Datum: centre of the chip lid's top face; x along the air stream, z up.

- Job: cool a 4 W switch chip on a server card and keep it under 100 °C.
- Air: 40 °C before the card, 1.5 m/s along x.
- Below: a thermal pad, 17 mm square and 0.5 mm thick, on the lid.
- Hold-down: two push pins, 2.8 mm in diameter, at (-20.85, -20.85) and (20.85, 20.85). Their 5 mm heads have their undersides at z = 6.0. Under each head is a spring, 4.3 mm outside, which must be 3.5 mm long when fitted and then pushes down with 7.8 N.
- A 5 mm punch presses the pin heads from above.
- Room: up to z = 12.2; the board ends at y = 25.9; connectors start at x = 36.
- Mass: at most 20 g.
- Quantity: 30,000 a year.

Air runs one way, so every cooling face can run along x, and one extruded section does the job. The metal is aluminium 6063, black anodised. At about 5.6 cm³ it weighs 15 g; copper would weigh 50 g.

The pin heads and spring length put the spring seats at z = 2.5. Above the 0.5 mm pad, that makes the base 2 mm thick.

On the 38 x 39 mm base stand six 1 mm fins with 2 mm gaps, and between the two groups a hollow bridge, which air passes inside and out. The sink is 9 mm high. Two cross cuts near each end leave 32 mm of fin length and about 5,300 mm² of surface along x. At an assumed 25 W/m²K the rise is 30 K, to be tested in warmed air.

Two round lugs, 7 mm across, carry the pins at opposite corners. The nearest fin clears a pin head, and so the punch, by about 0.26 mm. The sawn piece starts large enough for the lugs; the fins are then trimmed back.

CAD program (CadQuery, mm):

```python
"""Heat sink. Its underside is at z = 0 here, which is z = 0.5 in the brief."""

import cadquery as cq

SINK_L, SINK_W, SINK_H, BASE_T = 38, 39, 9, 2
FIN_T, FIN_FIRST, FIN_PITCH, FIN_COUNT, FIN_R = 1, 12.3, 3, 3, 0.4
BRIDGE_W, BRIDGE_WALL = 14.5, 1.4
CUT_XS, CUT_W = (11.75, 15.75), 1.5
PIN_OFFSET, PIN_HOLE_D, LUG_D, LUG_BLEND_R = 20.85, 3, 7, 5.5
LUGS = [(side * PIN_OFFSET, side * PIN_OFFSET) for side in (-1, 1)]
ON_FLOOR = (True, True, False)


def sink_section():
    """The extruded section, with its fins and bridge."""
    fins = (
        cq.Workplane("XY")
        .pushPoints([(0, side * (FIN_FIRST + k * FIN_PITCH)) for side in (-1, 1) for k in range(FIN_COUNT)])
        .box(SINK_L, FIN_T, SINK_H, centered=ON_FLOOR)
    )
    bridge = cq.Workplane("XY").box(SINK_L, BRIDGE_W, SINK_H, centered=ON_FLOOR)
    tunnel = cq.Workplane("XY", origin=(0, 0, BASE_T)).box(
        SINK_L, BRIDGE_W - 2 * BRIDGE_WALL, SINK_H - BASE_T - BRIDGE_WALL, centered=ON_FLOOR
    )
    return (
        cq.Workplane("XY")
        .box(SINK_L, SINK_W, BASE_T, centered=ON_FLOOR)
        .union(fins)
        .union(bridge)
        .cut(tunnel)
        .edges("|X")
        .filter(lambda e: abs(e.Center().y) < SINK_W / 2 - FIN_R)
        .fillet(FIN_R)
    )


def sink_base():
    """The base with its two lugs."""
    lug = cq.Workplane("XY").center(PIN_OFFSET, PIN_OFFSET).circle(LUG_D / 2).extrude(BASE_T)
    return (
        cq.Workplane("XY")
        .box(SINK_L, SINK_W, BASE_T, centered=ON_FLOOR)
        .union(lug)
        .union(lug.rotate((0, 0, 0), (0, 0, 1), 180))
        .edges("|Z")
        .filter(
            lambda e: e.Center().x * e.Center().y > 0
            and min(abs(e.Center().x), abs(e.Center().y)) < SINK_L / 2
        )
        .fillet(LUG_BLEND_R)
    )


cuts = (
    cq.Workplane("XY", origin=(0, 0, BASE_T))
    .pushPoints([(side * x, 0) for side in (-1, 1) for x in CUT_XS])
    .box(CUT_W, SINK_W, SINK_H, centered=ON_FLOOR)
)
pin_holes = cq.Workplane("XY").pushPoints(LUGS).circle(PIN_HOLE_D / 2).extrude(BASE_T)

result = sink_section().union(sink_base()).cut(cuts).cut(pin_holes)
```
